- Top cover of a plate stacker's base, on which a 25 kg plate reader stands. It must lift off alone for service.
- Datum: x from the middle, y from the base's reader end, in mm.
- Reader: four turned sockets with 22 mm bases at (±184, 30 and 452), 62.5 N each. Each is held by an M4 screw from above at (±184, 31.5 and 453.5).
- Supports: side lips inward to x ±190, a front lip to y 20, and a ledge from y 462. The ledge's bend begins at y 473.
- Base: 420 mm wide, with M4 threads at y 10.5 (x 0, ±165) and at x ±200.5 (y 33, 242, 454).
- A mild-steel well of square tube, 80 mm outside and 77 mm inside, hangs below and opens upward at (9, 371). Its joint must be tight.
- Wiped with 70% ethanol; spills of 40 ml.
- 200 a year.

The reader's weight comes down close to the supports, so a flat sheet is enough. Each socket's 22 mm base reaches x = 195 and overlaps the side lip by 5 mm. Its centre lies 6 mm inboard of the lip's edge, so the sheet bears only about 62.5 × 6 = 375 N mm.

I cut it from 1.5 mm DC01 steel by laser, with no folds. Steel lets the well be welded on all round. The window is 77 mm square, the tube's inside size, so the tube's end butts against the underside. Powder coat follows the welding.

The sheet is 416 × 471 mm. That leaves 2 mm to the base's edge on each side, and it ends at y = 473, where the ledge's bend starts, so it lies flat.

The socket screws need threads in thin sheet, so four M4 clinch nuts are pressed in from below. Their 7.9 mm bodies clear the side lips by 2 mm. Nine 4.5 mm holes take the screws that hold the deck down.

The sheet has no other holes. Even a 4 mm one left open would let a spill through into the bay of the mains supply and the circuit board, which has no drain.

CAD program (OpenSCAD, mm):

```openscad
// Deck.

$fn = 96;

T = 1.5;
R = 2;
HALF_W = 210;
STEP_Y = 475;
RIM_X = 200.5;
DECK_SCREWS = concat(
    [for (x = [-165, 0, 165]) [x, 10.5]],
    [for (y = [33, 242, 454], x = [-RIM_X, RIM_X]) [x, y]]
);
SOCKETS = [for (y = [30, 452], x = [-184, 184]) [x, y]];
SOCKET_THROW = 1.5;
SOCKET_SCREWS = [for (p = SOCKETS) p + [0, SOCKET_THROW]];
WELL = [9, 371];
WELL_W = 80;
WELL_R = 3;
CLINCH_SHANK = 5.4; // M4

module rounded_square(size, r) {
    offset(r = r)
        square(size - 2 * r, center = true);
}

module holes(points, d) {
    for (p = points)
        translate(p)
            circle(d = d);
}

module deck() {
    linear_extrude(height = T)
        difference() {
            translate([-(HALF_W - 2), 2])
                square([2 * (HALF_W - 2), STEP_Y - R - 2]);
            translate(WELL)
                rounded_square(WELL_W - 2 * T, WELL_R - T);
            holes(DECK_SCREWS, 4.5);
            holes(SOCKET_SCREWS, CLINCH_SHANK);
        }
}

deck();
```
